- Right wall of a box-shaped mast that rides up and down in a tower and carries a heavy arm in front.
- Datum: the arm's axis at the mast's front; y backwards, z up. The mast's plates end at this wall's inner face.
- Front plate: y 0 to 24, z ±87. M5 threads at y = 12, z = ±25 and ±76.
- Back plate: y 101 to 113, z -679 to 87. Eight M5 at y = 107, from z = 41 down, 101 apart.
- Floor: M5 at y = 19 and 74, z = -663. Motor plate: M5 at y = 67, z = -108 and -203.
- A lid (M4 at y = 29 and 121) and a front skirt (M4 at z = -238, -433 and -633) fix to its edges.
- Room: 15 mm to the tower's wall, and y = 141 to its spine. Carriages behind the back plate must be screened.
- The arm puts 196 N m into this wall through the front plate, without slip.
- 30 a year.

The 15 mm gap settles the build: 12 mm 6061 plate, with flush countersunk M5 screws, leaves 3 mm to run past the tower. The plate is also thick enough to tap M4 into its edges for lid and skirt.

- Screws alone hold by friction, so two 8 mm dowels carry the moment. Set 100 mm apart at z = ±50, each takes 196 / 0.1 = 1.96 kN: 39 MPa in shear, and about 22 MPa on the aluminium.
- A third dowel, at z = -13, fixes the back plate.
- The plate is 139 mm deep. It passes the back plate by 26 mm and screens the carriages, 2 mm short of the spine.

The outline is laser cut and the screw holes are drilled in a jig. The dowel holes are different: drilled apart, two pairs could not be trusted to match. They are drilled and reamed through cheek and neighbour together, with the bare mast screwed up. Then the plates are numbered as a set and powder coated, with the dowel holes and threads plugged, since the coat would keep the dowels out.

CAD program (build123d, mm):

```python
"""Right mast cheek. Origin on the floor under the tower's swivel axis: the arm's axis meets the mast's front at y = 271, z = 1293, and the wall's inner face lies at x = 123."""

from build123d import *

X, Y, Z = Vector(1, 0, 0), Vector(0, 1, 0), Vector(0, 0, 1)
SIDES = (1, -1)
LOW = (Align.CENTER, Align.CENTER, Align.MIN)
HIGH = (Align.CENTER, Align.CENTER, Align.MAX)
PITCH = {3: 0.5, 4: 0.7, 5: 0.8, 6: 1.0, 8: 1.25, 12: 1.75}
TAP_DRILL = {3: 2.5, 4: 3.3, 5: 4.2, 6: 5.0, 8: 6.8, 12: 10.2}
CLEAR = {3: 3.4, 4: 4.5, 5: 5.5, 6: 6.6, 8: 9.0}
SUNK_HEAD = {4: 8.96, 5: 11.2}
DOWEL_D = 8
PLATE_T = 12
REAR_Y = 424
SPINE_Y = REAR_Y - PLATE_T
RAIL_20 = dict(w=20, h=17.5, waist=14.6, pitch=60, m=5, hole=6, head=9.5, sink=8.5, top=30, gap=4.6, wide=44, long=78, block=50.5, bx=36, by=32, deep=6)
REBATE_DEEP = 2
RAIL_SEAT_Y = SPINE_Y + REBATE_DEEP
AXIS_Z = 1293
MAST_X, MAST_Y, MAST_Z = 135, (271, 410), (620, 1380)
MAST_IN = MAST_X - PLATE_T
MAST_BACK_Y = RAIL_SEAT_Y - RAIL_20["top"] - PLATE_T
FACE_T = 24
BACK_EDGE_Z = MAST_Z[0] - 6
FLOOR_T = 20
MOTOR_PLATE_Y = 332
FACE_SCREWS = [(MAST_Y[0] + FACE_T / 2, AXIS_Z + z) for z in (-76, -25, 25, 76)]
BACK_SCREWS = [(MAST_BACK_Y + PLATE_T / 2, 1334 - 101 * k) for k in range(8)]
FACE_DOWELS = [(MAST_Y[0] + FACE_T / 2, AXIS_Z + s * 50) for s in SIDES]
BACK_DOWEL = (MAST_BACK_Y + PLATE_T / 2, 1280)
FLOOR_SCREWS = [(y, MAST_Z[0] + FLOOR_T / 2) for y in (290, 345)]
MOTOR_PLATE_SCREWS = [(MOTOR_PLATE_Y + PLATE_T / 2, z) for z in (1090, 1185)]
LID_SCREWS, SKIRT_SCREWS = (300, 392), (660, 860, 1055)


def facing(point, out, x=None):
    out = Vector(out)
    return Location(Plane(point, x_dir=x or (Y if abs(out.X) > 0.9 else X), z_dir=out))


def block(x, y, z, mode=Mode.ADD):
    with Locations((min(x), min(y), min(z))):
        Box(abs(x[1] - x[0]), abs(y[1] - y[0]), abs(z[1] - z[0]), align=Align.MIN, mode=mode)


def boss(points, out, d, height, mode=Mode.ADD):
    with Locations(*[facing(p, out) for p in points]):
        Cylinder(d / 2, height, align=LOW, mode=mode)


def drill(points, out, d, depth):
    boss(points, -Vector(out), d, depth, Mode.SUBTRACT)


def countersink(points, out, d, mouth):
    with Locations(*[facing(p, out) for p in points]):
        Cone(d / 2, mouth / 2, (mouth - d) / 2, align=HIGH, mode=Mode.SUBTRACT)


def tap(points, out, m, depth):
    """A blind thread, with its core hole 2.5 pitches deeper."""
    drill(points, out, m, depth)
    drill(points, out, TAP_DRILL[m], depth + 2.5 * PITCH[m])


def sunk_hole(points, out, m, through):
    drill(points, out, CLEAR[m], through)
    countersink(points, out, CLEAR[m], SUNK_HEAD[m])


def on_x(x, points):
    return [(x, y, z) for y, z in points]


CHEEK_ROWS = FACE_SCREWS + BACK_SCREWS + FLOOR_SCREWS + MOTOR_PLATE_SCREWS
MAST_EDGE = MAST_X - PLATE_T / 2
side = 1

with BuildPart() as cheek:
    block((side * MAST_IN, side * MAST_X), MAST_Y, (BACK_EDGE_Z, MAST_Z[1]))
    sunk_hole(on_x(side * MAST_X, CHEEK_ROWS), X * side, 5, PLATE_T)
    drill(on_x(side * MAST_X, [*FACE_DOWELS, BACK_DOWEL]), X * side, DOWEL_D, PLATE_T)
    tap([(side * MAST_EDGE, y, MAST_Z[1]) for y in LID_SCREWS], Z, 4, 10)
    tap([(side * MAST_EDGE, MAST_Y[0], z) for z in SKIRT_SCREWS], -Y, 4, 10)

result = cheek.part
```
